- Corner post of a square outdoor table cabinet. Datum: the leg's outer corner at its lower end.
- Above: the table top's frame, 592 mm up, held by one M6 screw 26 mm in from both outer faces and driven upwards from inside the cabinet. Below: a levelling foot on the same axis. Screw and foot each hold the leg by a 3.42 mm steel plate, welded inside that end and flush with it.
- On both sides (on the leg beside the door's free edge, on one side only): cabinet panels that end 52.5 mm from the outer corner. Each takes M5 screws, 8.5 mm behind the outer face, 30 and 566 mm up. The thread heads need 0.5 mm of that gap.
- A 20 mm high angle bracket, centred 44 mm up, fills the inner corner and covers 35 mm of each inner side.
- Load: up to 800 N straight down, when someone leans on the table's corner.
- Rain and wet paving.
- 60,000 a year.

The load is small for a post this size, so access and joints decide the shape. A closed tube would bar the screwdriver from the M6 screw. The leg is therefore folded from 1.21 mm S235 sheet: two 52 mm faces, each with a 17 mm lip turned in, and the inner corner left open. The lips end where the 35 mm bracket begins, so the two can be welded edge to edge.

The section is about 160 mm², so 800 N gives 5 MPa. The lips stiffen the free edges and carry the panel screws.

Sheet of 1.21 mm holds only one and a half turns of M5, so each lip has two 7.2 mm holes for 7 mm rivet nuts, with room for the powder coat. On the leg beside the door one pair stays empty, which keeps all these legs alike. Centred in the lip, a hole leaves 4.9 mm to the free edge and stays clear of the bend. The blank is pierced flat, then folded at an inside radius of one thickness.

CAD program (CadQuery, mm):

```python
"""Leg, lying along x. x = 0 is the ground, 6 mm below the leg's lower end; the outer corner is at y = z = 0."""

import cadquery as cq

HEIGHT = 630
TILE_T = 5
BOARD_T = 6
FRAME = 20
BED = 1
UNDER = HEIGHT - TILE_T - BED - BOARD_T - FRAME
LEG = 52
LIP = 17
LEG_FOOT = 6
NUT_INSET = 8.5
LEG_T = 1.21
NUT_HOLE = 7.2
PANEL_LOW = 44
PANEL_HIGH = 564
TAB_OUT = 16
NUT_Z = (PANEL_LOW - TAB_OUT / 2, PANEL_HIGH + TAB_OUT / 2)


def bar(start, size):
    """Square bar along the leg, from a low corner at y = z = start."""
    return (
        cq.Workplane("YZ", origin=(LEG_FOOT, 0, 0))
        .moveTo(start, start)
        .rect(size, size, centered=False)
        .extrude(UNDER - LEG_FOOT)
    )


# Sheet folded at a radius of one thickness, open between the two lips
outside = bar(0, LEG).edges("|X").fillet(2 * LEG_T)
inside = bar(LEG_T, LEG - 2 * LEG_T).edges("|X").fillet(LEG_T)
leg = outside.cut(inside).cut(bar(LIP, LEG))

# Nut holes, one row in each lip
nut_points = [(z, NUT_INSET) for z in NUT_Z]
side_holes = (
    cq.Workplane("XZ", origin=(0, LEG, 0))
    .pushPoints(nut_points)
    .circle(NUT_HOLE / 2)
    .extrude(2 * LEG_T)
)
top_holes = (
    cq.Workplane("XY", origin=(0, 0, LEG))
    .pushPoints(nut_points)
    .circle(NUT_HOLE / 2)
    .extrude(-2 * LEG_T)
)

result = leg.cut(side_holes).cut(top_holes)
```
